Between the ends of four stacked pouch cells and their circuit board we need a part that keeps the plug's force off the soldered tabs. Allow 40 N, from the board toward the cells.

From the case's centre line, tabs leave the cells at 13 mm either side, at heights −14.85, −5.35, 4.15 and 13.65. Each is 8 wide, 0.3 thick and 5.9 long. They must pass through the board, which is 38.5 square and 1.6 thick, and stand out far enough to solder. The board has slots of 8.6 × 0.6 for them, and components up to 1.5 high on the side facing the cells, mostly down the middle.

The case is 40.3 square inside at this point. A thin gauge lead comes over the top cell at 14.5 to the right and has to reach the board. The part sits against live cells, so it must insulate and not feed a flame. One per pack, 2,000 packs a year.

If the board rested on its tabs, every plugging-in would bend them. This piece gives the force another way: from the board into ribs, and through a plate onto the cell ends.

It is 39.9 square, so it centres in the case with 0.2 a side, and 2.8 thick. With the 1.6 board that uses 4.4 of the tab's 5.9, which leaves 1.5 to solder and trim. The plate on the cells is 1 mm thick. The other 1.8 is a rim and ribs, with a central pocket 15.4 wide for the components.

Eight soft tabs have to be threaded at once. Each slot is therefore a funnel, about 9.7 by 1.9 on the cell side and 9 by 1.2 where it leaves the plate. A notch in the top edge passes the gauge lead.

PC V0 insulates and puts itself out. Pockets and funnels all open to one face or the other, so a plain two-plate mould is enough.

CAD program (CadQuery, mm):

```python
"""Cell spacer. Lies on the ends of the cells and carries the battery board, so that no force goes through the tabs.

The origin is on the case's centre line, at the cell ends. z points to the board, x to the right as seen from the cells, and y down, so a height in the case is -y here.
"""

import math
import cadquery as cq

DRAFT = 1
BATTERY_Z = 116
CELL_T = 9.5
CELL_Z = 96.4
TAB_X = 13
TAB_W = 8
TABS = [(x, BATTERY_Z - CELL_Z - CELL_T * (k + 0.5)) for k in range(4) for x in (-TAB_X, TAB_X)]  # on the battery board
GAUGE_LEAD_X = 14.5
SPACER_T = 1
SPACER_H = 2.8
PACK_SIZE = (38.5, 38.5)
X, Z = cq.Vector(1, 0, 0), cq.Vector(0, 0, 1)


def tan(angle):
    return math.tan(math.radians(angle))


def facing(at, way):
    """The plane at a point, square to a way."""
    return cq.Plane(origin=at, xDir=X, normal=way)


def outline(w, h, r):
    """A sketch of a rectangle with its corners rounded."""
    return cq.Sketch().rect(w, h).vertices().fillet(r).reset()


def pad(plane, w, h, depth, r, draft=DRAFT):
    """A block or pocket that stands on the plane and narrows by its draft."""
    less = 2 * depth * tan(draft)
    return (
        cq.Workplane(plane)
        .placeSketch(
            outline(w, h, r),
            outline(w - less, h - less, r).moved(cq.Location(cq.Vector(0, 0, depth))),
        )
        .loft(ruled=True)
    )


def tab_funnels(body):
    for x, y in TABS:
        body = body.cut(pad(facing((x, y, SPACER_T), -Z), TAB_W + 1, 1.2, SPACER_T, 0.5, -20))
    return body


w, h = PACK_SIZE
spacer = pad(facing((0, 0, 0), Z), w + 1.4, h + 1.4, SPACER_H, 2.6)
spacer = spacer.cut(pad(facing((0, 0, SPACER_H), -Z), 2 * TAB_X - TAB_W - 2.6, h - 1.6, SPACER_H - SPACER_T, 1))
for x, y in TABS:
    spacer = spacer.cut(pad(facing((x, y, SPACER_H), -Z), TAB_W + 3, CELL_T - 2.4, SPACER_H - SPACER_T, 1))
spacer = tab_funnels(spacer)
spacer = spacer.cut(pad(facing((GAUGE_LEAD_X + 1, -h / 2, SPACER_H), -Z), 11, 6, SPACER_H, 1))  # way of the gauge lead

result = spacer
```
